In a robot's arm, a gear drive sits in a printed nylon barrel, and I don't want its screws or its heat in the nylon. Your part goes between them at the barrel's open end, and stays there when the drive is changed.

Take the drive's mounting face as datum. The drive's body behind it is 58 mm across. In front, a 40 mm nose stands out by 2 and the turning output by 5. The face has four M3 threads, 6 deep, on a 50 mm circle. The barrel is 66 outside, bored 58.4, and ends level with the datum. You may shape its end as you like to a depth of 13 mm. An arm fork turns past at 5 mm forward. The torque is 9 N m, 25 at peak, in both directions. 200 a year.

The drive needs a metal face, and the nylon needs its torque spread out. I turn a flat ring with a thin skirt from 6061, which also leads the heat away.

The ring is 66 mm outside, bored 40 to centre the drive's nose, and 3.5 thick. That leaves 1.5 mm to the fork, so the four M3 screws are countersunk flush.

The skirt is 61.2 mm outside, 58 inside and 12 long. It is bonded into a recess in the barrel's end. I don't trust the bond alone with a reversing torque, so four gaps of 12 mm are milled in the skirt for nylon keys left standing in the barrel. At peak each key takes 25 / (4 × 0.0299) = 210 N on a flank of 1.4 × 12 mm, or 12 MPa, which printed nylon bears.

The drive slides through the barrel from behind, and four screws hold it to the plate. When they are undone, the plate stays in place.

The model, in CadQuery:

```python
"""Barrel plate. The barrel's front: it takes the drive's screws and its heat, and gives the torque to the nylon by four keys."""

import cadquery as cq

SUNK_HEAD = 2.24  # ISO 10642, times the thread
CLEAR = {2: 2.2, 2.5: 2.9, 3: 3.4, 4: 4.5, 5: 5.5, 6: 6.6}
LEAD = 0.4
SD_D = 58
SD_NOSE = 40
SD_PCD = 50
SD_WALL = 3.5
BARREL_D = 66
BARREL_SKIRT, BARREL_KEY = (61.2, 12), 12  # the drive's plate is bonded and keyed into the nylon


def cross_bars(width, start, end):
    """Two bars at right angles across a barrel."""
    bars = cq.Workplane("XY", origin=(0, 0, start))
    return (
        bars.rect(2 * BARREL_D, width).extrude(end - start)
        .union(bars.rect(width, 2 * BARREL_D).extrude(end - start))
    )


skirt, long = BARREL_SKIRT
nose_chamfer = 0.3

plate = (
    cq.Workplane("XZ")
    .polyline([
        (SD_NOSE / 2, SD_WALL),
        (BARREL_D / 2 - LEAD, SD_WALL),
        (BARREL_D / 2, SD_WALL - LEAD),
        (BARREL_D / 2, 0),
        (skirt / 2, 0),
        (skirt / 2, -long + LEAD),
        (skirt / 2 - LEAD, -long),
        (SD_D / 2 + LEAD, -long),
        (SD_D / 2, -long + LEAD),
        (SD_D / 2, 0),
        (SD_NOSE / 2 + nose_chamfer, 0),
        (SD_NOSE / 2, nose_chamfer),
    ])
    .close()
    .revolve(360, (0, 0), (0, 1))
    .cut(cross_bars(BARREL_KEY, -long, 0))
)

# Holes for ISO 10642 screws whose heads lie flush at the face
result = (
    plate.faces(">Z").workplane(origin=(0, 0, 0))
    .polarArray(SD_PCD / 2, 45, 360, 4)
    .cskHole(CLEAR[3], SUNK_HEAD * 3, 90)
)
```
